The removable measuring head of a doser stands on this part, in a 32 mm bore 18.5 mm deep; heights count from the bore's floor. A 3 mm dowel stands 8 mm up, 13.8 mm behind the axis, and must set the angle; a 10 mm steel bush, 4 mm long, sits in front at height 11.3 with its mouth 15 mm from the axis and takes the lock; an 18 mm tongue turns on the axis up to 26.5, and a cover's rim of 32.6 mm bore ends at 35 and must be sheltered from spills. Above, it carries a wave spring for a 25 mm bore, 3.5 mm high at 110 N, with 2.5 mm of washers between it and a turning barrel at 24, and a tube of 29.94 mm outside from 37.5 up, with three 3.1 mm pin holes at 42.5 (90, 205 and 335 degrees, the back being 90), which pulls up with 350 N at most; 300 a year, rinsed daily.

Nearly every surface is round about one axis, so I turn it from acetal, which takes rinsing and slides easily into its metal bore. It is 31.9 mm across, 0.1 mm under the bore.

An 18.5 mm bore clears the tongue. At height 18 it steps out to 25 mm: barrel at 24, less washers and spring, gives that floor, and it lies above the bush's pocket. The pocket leaves 1.75 mm of wall to the bore.

The dowel's slot is 3.1 mm wide and flares to about 7 mm at its mouth, so it finds the dowel by feel. It opens outward, where a cutter reaches it.

A 37 mm collar begins at 35.5, half a millimetre over the cover's rim, and sheds spills outside it. The collar also gives depth for the 30 mm tube socket and three 3 mm spring pins. At 350 N each pin bears 117 N on about 3 by 3.3 mm of acetal, 12 MPa.

CAD program (build123d, mm):

```python
"""Head foot."""

import math
from typing import NamedTuple
from build123d import *

LEAD_IN = 0.3
DECK_Z = 126
LOCK_H = 20
DOWEL_D = 3
SEAT_Z = 135
SEAT_D = 32
KEY_Y, KEY_H = 13.8, 8  # a dowel in the seat's floor sets the head's angle
LOCK_BUSH_D = 10
LOCK_BUSH_L = 4
LOCK_BUSH_Y = -15
LOCK_DRAW = 0.3  # the bush lies so far above the stud, whose cone therefore draws the head down on its seat
TONGUE_D = 18
COLLAR_D = 37
COLLAR_Z = 170.5
COLLAR_TOP = 182
TUBE_D = 30
TUBE_Z = 172.5
GLASS_Z = 166
LUG_H = 3
LEDGE_T = 4
FERRULE_Z = GLASS_Z - LEDGE_T - LUG_H
PIN_D = 3
SLEEVE_PIN_Z = 177.5
PIN_ANGLES = (90, 205, 335)
SPRING_BORE, SPRING_FITTED, THRUST_RING_T, WASHER_T = 25, 3.5, 1.5, 1
WASHER_Z = FERRULE_Z - THRUST_RING_T - WASHER_T
SPRING_Z = WASHER_Z - SPRING_FITTED


class Holes(NamedTuple):
    """A row of like holes in one face. kind: drill, flat (flat bottom), ream or tap."""
    what: str
    face: Plane
    points: list
    d: float
    depth: float
    kind: str = "drill"
    through: bool = True
    head: tuple = ()  # counterbore: diameter, depth
    sink: float = 0  # countersink or lead-in: diameter
    pitch: float = 0


def face_at(origin, out, x_dir=(1, 0, 0)):
    return Plane(origin=origin, x_dir=x_dir, z_dir=out)


def drill(rows):
    for row in rows:
        with Locations(row.face), Locations(*row.points):
            if row.head:
                CounterBoreHole(row.d / 2, row.head[0] / 2, row.head[1], row.depth)
            elif row.sink:
                CounterSinkHole(row.d / 2, row.sink / 2, row.depth, counter_sink_angle=90)
            else:
                Hole(row.d / 2, row.depth)
            if row.kind == "tap" and not row.through:
                Hole((row.d - row.pitch) / 2, row.depth + 3 * row.pitch)
            if row.kind == "ream" and not row.through:
                Hole(row.d / 2 - 0.1, row.depth + 1)


def polar(r, degrees):
    return r * math.cos(math.radians(degrees)), r * math.sin(math.radians(degrees))


def mirrored(half):
    """A symmetric outline from its right half."""
    return [*half, *[(-x, y) for x, y in reversed(half)]]


def turned(*points):
    """Revolves an outline of (diameter, z) about the z axis."""
    with BuildSketch(Plane.XZ) as outline:
        Polygon(*[(d / 2, z) for d, z in points], align=None)
    revolve(outline.sketch, Axis.Z)


def rims(part, *places):
    """The round edges about the z axis at these (diameter, z)."""
    return [e for e in part.edges().filter_by(GeomType.CIRCLE) for d, z in places
            if abs(2 * e.radius - d) < 0.01 and (e.arc_center - Vector(0, 0, z)).length < 0.01]


LOCK_Z = DECK_Z + LOCK_H
FOOT_H, FOOT_FIT, FOOT_BORE, TUBE_SEAT = COLLAR_TOP - SEAT_Z, SEAT_D - 0.1, TONGUE_D + 0.5, TUBE_Z - SEAT_Z
KEY_SLOT_W, KEY_SLOT_Y, KEY_FLARE = DOWEL_D + 0.1, KEY_Y - DOWEL_D / 2 - 0.2, 2
HEAD_FOOT_HOLES = [Holes("lock bush", face_at((0, -SEAT_D / 2, LOCK_Z + LOCK_DRAW - SEAT_Z), (0, -1, 0)), [(0, 0)],
                         LOCK_BUSH_D, SEAT_D / 2 + LOCK_BUSH_Y + LOCK_BUSH_L, "flat", False)]


def pin_holes(d, z, hole, depth):
    """For the three pins that hold the sleeve in the foot and clock its ports."""
    return [Holes("sleeve pin", face_at((*polar(d / 2, a), z), (*polar(1, a), 0), (0, 0, 1)), [(0, 0)], hole, depth) for a in PIN_ANGLES]


FOOT_PINS = pin_holes(COLLAR_D, SLEEVE_PIN_Z - SEAT_Z, PIN_D, (COLLAR_D - TUBE_D) / 2 + 1)


def key_slot():
    """The slot that takes the seat's dowel, with its flared mouth."""
    half = KEY_SLOT_W / 2
    with BuildSketch() as slot:
        Polygon(*mirrored([(half + 2 * KEY_FLARE, -2 * KEY_FLARE), (half + 2 * KEY_FLARE, -KEY_FLARE), (half, KEY_FLARE), (half, KEY_H + 0.5)]), align=None)
        with Locations((0, KEY_H + 0.5)):
            Circle(half)
    return slot.sketch


collar, floor = COLLAR_Z - SEAT_Z, SPRING_Z - SEAT_Z
with BuildPart() as foot:
    turned((FOOT_BORE, 0), (FOOT_FIT, 0), (FOOT_FIT, collar), (COLLAR_D, collar), (COLLAR_D, FOOT_H), (TUBE_D, FOOT_H), (TUBE_D, TUBE_SEAT),
           (SPRING_BORE, TUBE_SEAT), (SPRING_BORE, floor), (FOOT_BORE, floor))
    chamfer(rims(foot, (COLLAR_D, FOOT_H)), 2)
    chamfer(rims(foot, (FOOT_FIT, 0), (FOOT_BORE, 0), (SPRING_BORE, TUBE_SEAT)), 0.6)
    chamfer(rims(foot, (TUBE_D, FOOT_H)), LEAD_IN)
    extrude(Plane.XZ.offset(-SEAT_D / 2) * key_slot(), amount=SEAT_D / 2 - KEY_SLOT_Y, dir=(0, -1, 0), mode=Mode.SUBTRACT)
    drill([*HEAD_FOOT_HOLES, *FOOT_PINS])

result = foot.part
```
